Behind a trolley cabinet's back wall lie mains terminals, plugs and a belt drive. A removable cover closes the service opening there.

- Opening: 300 mm wide and 310 mm high, in a flat steel wall.
- The wall has six M4 threads. From the opening's centre they lie 159 mm to either side, at heights of −164, 0 and +164 mm.
- The cover lies on the outside of the wall, and comes off only with a tool.
- Fitters handle it bare-handed, so no edge may cut.
- It must take an earth connection on its inner face.
- Indoor workshop use; 20 a year.

A flat plate does this job, so there is nothing to fold. I laser-cut it from 1.5 mm DC01, a steel to which an earth stud can be welded before coating. It measures 336 × 346 mm and weighs about 1.4 kg, light enough for one hand.

The plate laps the opening by 18 mm all round. The screws then sit 9 mm from its edge, in the middle of the lap. Six 4.5 mm holes take M4 screws; the middle pair keeps the long sides from standing off the wall.

The corners have a radius of 8 mm, and both faces' edges are broken after cutting, because either side may meet a hand when the hatch is off.

The part in CadQuery (millimetres):

```python
"""Hatch. z runs up and -x out of the cabinet; the opening's centre, on the outside of the wall, is at (-255, 0, 315)."""

import cadquery as cq

BACK = -255
HATCH_Y, HATCH_Z, HATCH_LAP, HATCH_T = (-150, 150), (160, 470), 18, 1.5
CLEARANCE = {3: 3.4, 4: 4.5, 5: 5.5, 6: 6.6, 8: 9, 10: 11}


def span(width, middle=0):
    return middle - width / 2, middle + width / 2


HATCH_SCREWS = [(y, z) for y in span(HATCH_Y[1] - HATCH_Y[0] + HATCH_LAP) for z in (HATCH_Z[0] - HATCH_LAP / 2, sum(HATCH_Z) / 2, HATCH_Z[1] + HATCH_LAP / 2)]

result = (
    cq.Workplane("YZ", origin=(BACK, 0, 0))
    .moveTo(sum(HATCH_Y) / 2, sum(HATCH_Z) / 2)
    .rect(HATCH_Y[1] - HATCH_Y[0] + 2 * HATCH_LAP, HATCH_Z[1] - HATCH_Z[0] + 2 * HATCH_LAP)
    .extrude(-HATCH_T)
    .edges("|X")
    .fillet(8)
    .faces("<X")
    .workplane(origin=(0, 0, 0))
    .pushPoints(HATCH_SCREWS)
    .hole(CLEARANCE[4])
)
```
